- A rubbing strip for the front half of a submersible's port side, where it touches fenders and quays.
- Here the side bulges in plan on a 2,760 mm radius. The strip runs from the widest point forward for 950 mm, and another length carries on aft.
- Heights from the dome's centre line: at the widest point it covers −3 to 103 mm, and 500 mm further forward −28 to 90 mm. At the front it may reach −75 to 70 mm.
- A seam between the upper and lower side panels runs behind it at 10 mm. The side is widest there, and each panel leans in by 2.6° away from the seam. The lower panel must come off with the strip in place.
- Sun, salt water, scraping; 300 m depth.
- Three a year.

Rubber bends easily to a 2.76 m radius, so the strip needs no mould: I cut it flat from 8 mm EPDM sheet and bend it on as it is bonded. EPDM lasts in sun and salt water, and solid rubber hardly changes at depth.

The flat blank is about 970 mm long, since it is laid out along the curve. It widens from 106 mm at the butt joint toward the bow, and over the last 60 mm it closes to a rounded end, because a square corner would be the first place to peel. The butt end stops 0.3 mm short of the widest point, and the aft length can do the same.

The strip covers the seam, but adhesive goes on the upper panel only. Left free, the lower edge would not lie against its panel: the two faces differ by 5.2°, so near the front, 78 mm below the seam, it would stand off by 7 mm, and a fender could catch it. It therefore gets a bead of soft sealant that grips EPDM, and is taped down until the bead has set. To take the lower panel off, cut the bead with a knife; the strip stays on the upper panel.

CAD program (CadQuery, mm):

```python
"""Fore strip port: the front length of the black rubbing strip.

The origin is the dome's centre, with x forward, y to port and z up; the side's widest point is at x = -1800.
The strip is drawn upright, with its back 3 mm inside the side's radius at the seam; the real one bends to the panels' lean.
"""

import math
import cadquery as cq

PORT = 1
BEAM_X = -1800
HALF_BEAM = 1545
BELT_RADII = (2760, 4800)
STRIP = [(-850, -75, 70), (-1300, -28, 90), (-1800, -3, 103), (-2500, 2, 92), (-3000, -12, 55), (-3440, -35, 5)]  # x, lower z, upper z
STRIP_T, STRIP_SINK = 8, 3


def ruled(rows):
    """The solid through closed rows of points."""
    return cq.Solid.makeLoft([cq.Wire.makePolygon([cq.Vector(*p) for p in row], close=True) for row in rows], True)


def between(rows, x):
    """The values at x on smooth curves through the rows that never overshoot them."""
    rows = sorted(rows)
    k = max(0, min(len(rows) - 2, sum(row[0] <= x for row in rows) - 1))

    def slope(i, c):
        p, q = [(rows[j + 1][c] - rows[j][c]) / (rows[j + 1][0] - rows[j][0]) for j in (max(i - 1, 0), min(i, len(rows) - 2))]
        return 2 * p * q / (p + q) if p * q > 0 else 0

    a, b = rows[k], rows[k + 1]
    h = b[0] - a[0]
    t = (x - a[0]) / h
    return [(1 + 2 * t) * (1 - t) ** 2 * a[c] + t * (1 - t) ** 2 * h * slope(k, c) + t * t * (3 - 2 * t) * b[c] + t * t * (t - 1) * h * slope(k + 1, c) for c in range(1, len(a))]


def steps(first, last, count):
    return [first + (last - first) * k / count for k in range(count + 1)]


side = PORT
aft = 0

radius, end = BELT_RADII[aft], STRIP[-aft][0]
inner, way = radius - STRIP_SINK, 1 if end > BEAM_X else -1
stations = []
for x in [*steps(BEAM_X + way * 0.3, end - way * 60, 30), *(end - way * 60 * (1 - math.sin(a)) for a in steps(0.3, 1.4, 4))]:
    (low, high), taper = between(STRIP, x), math.sqrt(1 - max(0, 1 - abs(end - x) / 60) ** 2)
    stations.append((math.asin((x - BEAM_X) / radius), (low + high) / 2, (high - low) / 2 * taper))


def point(angle, r, z):
    return BEAM_X + r * math.sin(angle), side * (HALF_BEAM - radius + r * math.cos(angle)), z


strip = ruled([[point(a, inner + dr, z + dz * half) for dr, dz in ((0, -1), (STRIP_T, -1), (STRIP_T, 1), (0, 1))] for a, z, half in stations])

result = cq.Workplane(obj=strip)
```
